A small plastic latch in a disk drive locks the head arm during a shock. In normal use something must swing it open, but so gently that a shock keeps it shut.

- Datum: the latch's pivot axis and its lower face.
- The latch has a hub 4.2 mm in diameter. Its plate begins 2.3 mm above the lower face.
- It is pushed at a peg of 0.7 mm radius at (-4.4, 4.6), on the side toward the hub.
- The fixed end can bear on a wall at x = 3.4, near y = -4.
- Torque on the latch: 0.03 to 0.1 N mm, over up to 11 degrees of travel either way from the fitted position.
- Sealed clean air; no plating that could flake.
- Needed: 1,000,000 a year.

The torque is tiny and must hardly change over the travel, which means thin wire, many turns and a good wind-up.

A torsion spring of 0.2 mm stainless spring wire (301), with just over seven turns at 5.1 mm mean diameter once fitted, has a rate of E d⁴ / (64 D n) = 185,000 x 0.0016 / (64 x 5.1 x 7.2) = 0.126 N mm per radian. Wound up by 30 degrees it gives 0.066 N mm. With 11 degrees let off or added it stays between 0.04 and 0.09.

Between wall and peg the fitted coil has 7 turns and 65 degrees. A spring made to that shape would lie slack there and give no torque. So it is coiled with 30 degrees less, which is 7 turns and 35 degrees, at 5.16 mm mean diameter, and the model shows it like that. Fitting it winds it up by the 30 degrees and draws it in to 5.1 mm.

The inside diameter is then 4.9 mm, so the coil is free on the 4.2 mm hub. At 0.22 mm pitch the turns barely part, and the coil is under 1.8 mm high, inside the 2.3 mm below the plate. A 4.4 mm leg reaches the wall and a 6.2 mm leg passes the peg. Both run straight off the coil, so no end needs a second bend. Stainless wire needs no plating.

The model, in FreeCAD:

```python
"""Latch spring as coiled; fitting winds it up by 30 degrees. It is drawn about the latch's pivot axis;
z = 0 is the middle of the wire at the coil's lower end, 0.4 mm above the latch's lower face."""

import FreeCAD as App
import Part
from FreeCAD import Vector

LATCH_WIND = {"wire": 0.2, "r": 2.58, "pitch": 0.22, "start": 10, "angle": 7 * 360 + 35, "legs": (4.4, 6.2)}  # fitted: r 2.55, angle 7 * 360 + 65

wind = LATCH_WIND

helix = Part.makeHelix(wind["pitch"], wind["pitch"] * wind["angle"] / 360, wind["r"])
helix.rotate(Vector(0, 0, 0), Vector(0, 0, 1), wind["start"])
coil = helix.Edges[0]

lower = coil.valueAt(coil.FirstParameter)
lower_dir = coil.tangentAt(coil.FirstParameter)
upper = coil.valueAt(coil.LastParameter)
upper_dir = coil.tangentAt(coil.LastParameter)

profile = Part.Wire(Part.makeCircle(wind["wire"] / 2, lower, lower_dir))
spring = Part.Wire(coil).makePipeShell([profile], True, True)
lower_leg = Part.makeCylinder(wind["wire"] / 2, wind["legs"][0], lower, lower_dir * -1)
upper_leg = Part.makeCylinder(wind["wire"] / 2, wind["legs"][1], upper, upper_dir)

result = spring.fuse(lower_leg).fuse(upper_leg)
Part.show(result)
```
